An air cylinder to ISO 15552, 80 mm bore, hangs behind a tubular arm with its rod inside it, and this part joins the two. The datum is the cylinder's axis and front face: a 45 mm collar, 34 mm long, and four M10 threads, 16 mm deep, on a 72 mm square; the arm ends in a 130 mm square flange, 10 mm thick, open 72 mm wide and 112 mm high, with 9 mm holes 108 mm apart across and 96 mm apart in height. The cylinder weighs 9 kg with its centre about 400 mm behind; its pull presses the joint together, but in an emergency the end of a 10 x 15 mm bar inside the arm, 18 mm aside and 48 mm up, pushes the part away from the flange with up to 15 kN. Sixty a year.

Two bolt patterns that don't match meet here, so a plain plate carries both. It is 130 mm square like the flange and 20 mm thick. In aluminium 6061-T6 it weighs under 1 kg at the arm's tail, where steel would weigh nearly three times as much.

The cylinder's screw heads lie partly behind the flange's edge, so they must be sunk. Counterbores of 17.5 mm, 12 mm deep, hide the 10 mm heads and leave 8 mm of plate under them.

The flange's screws go into M8 threads through the full 20 mm. The emergency push falls almost wholly on the upper two, and two thirds of it on the nearer one: 10 kN, or 273 MPa in an M8. Under the bar's end the plate sees 15,000 / 150 = 100 MPa, well below its yield of about 240 MPa; a soft aluminium won't do.

The outline is laser-cut. The 45 mm bore for the collar and all the holes are then machined in one set-up, which keeps the two patterns in line.

The part in CadQuery (millimetres):

```python
"""Cylinder plate. ISO 15552 face of an 80 mm cylinder: collar 45, four M10 on a 72 mm square."""

import cadquery as cq

CLEAR = {4: 4.5, 5: 5.5, 6: 6.6, 8: 9, 10: 11, 12: 13.5, 16: 17.5}  # ISO 273 clearance holes
TAIL_W = 130
TAIL_H = 130
TAIL_BOLTS = (108, 96)
MOUNT_T = 20
MOUNT_SINK = 12
MOUNT_SINK_D = 17.5
CYLINDER_TG = 72
COLLAR_D = 45

plate = (
    cq.Workplane("XY")
    .box(TAIL_W, TAIL_H, MOUNT_T, centered=(True, True, False))
    .edges("|Z")
    .fillet(5)
    .faces(">Z")
    .workplane(origin=(0, 0, MOUNT_T))
    .hole(COLLAR_D)
    .faces(">Z")
    .workplane(origin=(0, 0, MOUNT_T))
    .rarray(CYLINDER_TG, CYLINDER_TG, 2, 2)
    .cboreHole(CLEAR[10], MOUNT_SINK_D, MOUNT_SINK)
    .faces(">Z")
    .workplane(origin=(0, 0, MOUNT_T))
    .rarray(*TAIL_BOLTS, 2, 2)
    .hole(8)  # M8
)

result = plate
```
